Gears in the side of a robot's wrist are fitted and shimmed through a round opening, and this piece shuts it. The opening is a 100 mm H7 bore whose seat face, the datum, lies at the floor of a recess 123 mm across and 8 mm deep; turning gears stay at least 8 mm behind the datum, and the outside should finish flush with the casting. It must keep grease in and coolant out, survive knocks, and take a central M10 screw plug with a 10 mm thread and a sealing collar for filling; 1,500 a year are required.

No working load passes through the lid, so sealing and location decide its shape. It is a turned disc of 6061-T6, 122 mm across and 8 mm thick, which fills the recess flush with 0.5 mm of air round it. A spigot 2 mm high and 99.96 mm across centres it in the bore and stays 6 mm clear of the gears.

Disc and spigot together give 10 mm of metal in the middle, exactly the plug's thread.

Only a narrow land is left between bore and recess. Six M4 screws on a 112 mm circle fit there, with 8 mm counterbores that leave 1 mm to the rim. Their heads are sunk 4 mm and lie flush, so only the plug's collar stands out. Liquid gasket seals the land. The holes are drilled on a mill after turning, and the disc is then painted on its outer face and rim only, with the holes plugged. Land and spigot stay bare: a coat of 0.05 mm would bring the spigot to 100.06 mm, too big for the bore.

The model, in FreeCAD:

```python
"""Wrist cover."""

import FreeCAD as App
import Part
from FreeCAD import Vector
from math import cos, radians, sin

FIT = 0.04
BREAK = 0.5  # chamfer of turned edges and seat mouths
CLEARANCE = 4.5
COUNTERBORE = 8


def polar(r, angle):
    return r * cos(radians(angle)), r * sin(radians(angle))


def spaced(count, first=0):
    return [first + k * 360 / count for k in range(count)]


def spin(profile):
    """Revolves (radius, height) points."""
    points = [Vector(r, 0, z) for r, z in profile]
    face = Part.Face(Part.makePolygon(points + points[:1]))
    return face.revolve(Vector(0, 0, 0), Vector(0, 0, 1), 360)


def sunk_holes(top, circle, angles, sink, through):
    """Counterbored holes round z, from a face that looks up."""
    holes = []
    for angle in angles:
        x, y = polar(circle / 2, angle)
        bore = Part.makeCylinder(CLEARANCE / 2, through + 2, Vector(x, y, top - through - 1))
        head = Part.makeCylinder(COUNTERBORE / 2, sink + 1, Vector(x, y, top - sink))
        holes.append(bore.fuse(head))
    return holes


HEAD_D = 124
RETAINER_BOLTS = (112, spaced(6, 30))

spigot = (100 - FIT) / 2
rim = (HEAD_D - 2) / 2
WRIST_COVER = [
    (0, -2),
    (spigot - BREAK, -2),
    (spigot, -2 + BREAK),
    (spigot, 0),
    (rim - BREAK, 0),
    (rim, BREAK),
    (rim, 8 - BREAK),
    (rim - BREAK, 8),
    (0, 8),
]
WRIST_COVER_CUTS = [
    *sunk_holes(8, *RETAINER_BOLTS, 4, 8),
    Part.makeCylinder(10 / 2, 13.5, Vector(0, 0, 8 - 13.5 + 1)),
]

result = spin(WRIST_COVER).cut(WRIST_COVER_CUTS)
Part.show(result)
```
